Under each side beam of a spraying drone, two 7 mm battery leads and, on the left side, one 4 mm data cable run lengthwise and need a closed cover against spray, stones and daily hosing. The beam's underside is flat, 25 mm wide, with a 2.5 mm aluminium wall that may be drilled along its centreline; the covered run is 195 mm, open at both ends. A rubber bush 10 mm long will be bonded into each end and moulded to suit your opening. There is no load beyond the cables' weight and knocks, and 16,000 are needed a year.

Up to three cables need a closed channel of constant section, so this is a PVC profile sawn to 195 mm. At 16,000 a year that is about 3.1 km, enough to pay for a die.

The outside is 25 x 18 mm, as wide as the beam, with 1.5 mm walls. The 22 x 15 mm bore takes the two 7 mm leads side by side with the data cable above them.

Two screws hold it up, 20 mm from the ends and so clear of the bushes. Each passes a 3.8 mm hole in the top wall. An 8 mm hole opposite lets head and driver through the bottom wall, so the screw clamps only the top wall and can't crush the box.

Left open, the two 8 mm holes underneath would let in spray and hose water. Once its screw is driven, each is shut with a rubber push-in plug for an 8 mm hole in a 1.5 mm wall; that takes 32,000 plugs a year. The plug reaches no more than 3 mm into the bore: the 12 mm left above it takes a lead with the data cable on top, 11 mm together, beside the screw's head.

Both holes are drilled in a jig. The corners have a 3 mm radius outside.

The part in CadQuery (millimetres):

```python
"""Cable duct."""

import cadquery as cq

BEAM_W = 25
DUCT_SCREW_X = (-85, 70)
DUCT_FRONT, DUCT_REAR, DUCT_H, DUCT_WALL, DUCT_R = -105, 90, 18, 1.5, 3  # for the battery leads

duct = (
    cq.Workplane("XY", origin=(DUCT_FRONT, 0, -DUCT_H))
    .box(DUCT_REAR - DUCT_FRONT, BEAM_W, DUCT_H, centered=(False, True, False))
    .edges("|X")
    .fillet(DUCT_R)
    .faces("|X")
    .shell(-DUCT_WALL)
)

screw_points = [(x, 0) for x in DUCT_SCREW_X]
screw_holes = cq.Workplane("XY").pushPoints(screw_points).circle(3.8 / 2).extrude(-3)
driver_holes = (
    cq.Workplane("XY", origin=(0, 0, -DUCT_H)).pushPoints(screw_points).circle(8 / 2).extrude(3)
)  # the 8 mm driver holes are plugged once the screws are in

result = duct.cut(screw_holes).cut(driver_holes)
```
